- Carries the overhung shaft of a screw-feeding drum, which turns at 12 rpm.
- Datum: the deck's top, below the drum's axis; y = 0 is the drum's back. The axis is 153.5 mm up.
- Two 6001 bearings, 12 x 28 x 8, sit side by side from y = 8 to 24 and go in from behind.
- The shaft is 16 mm across in front of them. Its flange, 38 mm across, turns up to y = 4.
- Deck: two M5 screws come up at x = ±14, y = 14.5.
- Behind, a housing wall stands at y = 31.5.
- If the drum jams, its gear is pushed across the shaft with 114 N, 40 mm in front of the first bearing's middle.
- 200 a year.

With the load 40 mm in front of bearings only 8 mm apart, the front one takes 114 x 48 / 8 = 680 N. A 6001 bears that at standstill, but its seat must be stiff and true. Both bearings therefore share one bore, cut in one go in a 6061 plate.

The post is 19 mm thick: 16 for the bearings and a 3 mm lip in front, which takes their end thrust. The lip's 24 mm bore clears the shaft. The front face stays 1 mm behind the turning flange.

At 48 mm wide, it leaves 10 mm of wall beside the 28 mm seat and holds both M5 threads in its foot, 13 mm deep.

Behind, two M3 threads at x = ±16.5 take screws whose washers reach over the outer ring. They keep the bearings in without a cover.

CAD program (OpenSCAD, mm):

```openscad
// Drum post. Here y = 0 is its front face, 5 mm behind the drum's back.

$fn = 96;
eps = 0.01;

PITCH = [[2, 0.4], [3, 0.5], [4, 0.7], [5, 0.8], [6, 1], [8, 1.25]];
LEAD_IN = 0.4;
SHEET = 1.5;
FOOT_H = 25;
DECK_Z = FOOT_H + SHEET;
DECK_T = 5;
DECK_TOP = DECK_Z + DECK_T;
RAIL_Z = 185;
BAR_T = 19;
DRUM_POST_W = 48;
DRUM_POST_SCREW_XS = [-14, 14];
BEARING = [12, 28, 8];  // 6001
KEEPER_XS = [-16.5, 16.5];

axis = RAIL_Z - DECK_TOP;
half = DRUM_POST_W / 2;
corner_r = 12;

// A hole down from z = 0.
module drilled(d, depth) {
    translate([0, 0, -depth])
        cylinder(d = d, h = depth + eps);
}

// A fitted bore with its lead-in.
module seated(d, depth) {
    drilled(d, depth);
    translate([0, 0, -LEAD_IN])
        cylinder(r1 = d / 2, r2 = d / 2 + LEAD_IN + eps, h = LEAD_IN + eps);
}

// A blind thread; the tap drill goes three pitches deeper.
module tapped(m, depth) {
    pitch = lookup(m, PITCH);
    drilled(m, depth);
    drilled(m - pitch, depth + 3 * pitch);
}

module outline() {
    hull() {
        translate([-half, 0])
            square([DRUM_POST_W, axis]);
        for (side = [-1, 1])
            translate([side * (half - corner_r), axis + half - corner_r])
                circle(corner_r);
    }
}

module post() {
    difference() {
        translate([0, BAR_T, 0])
            rotate([90, 0, 0])
                linear_extrude(BAR_T)
                    outline();

        // bearing seat and the way through behind it
        translate([0, BAR_T, axis])
            rotate([-90, 0, 0]) {
                seated(BEARING[1], 2 * BEARING[2]);
                drilled(BEARING[1] - 4, BAR_T + eps);
            }

        // keeper screws
        for (x = KEEPER_XS)
            translate([x, BAR_T, axis])
                rotate([-90, 0, 0])
                    tapped(3, 8);

        // screws up through the deck
        for (x = DRUM_POST_SCREW_XS)
            translate([x, BAR_T / 2, 0])
                rotate([180, 0, 0])
                    tapped(5, 13);
    }
}

post();
```
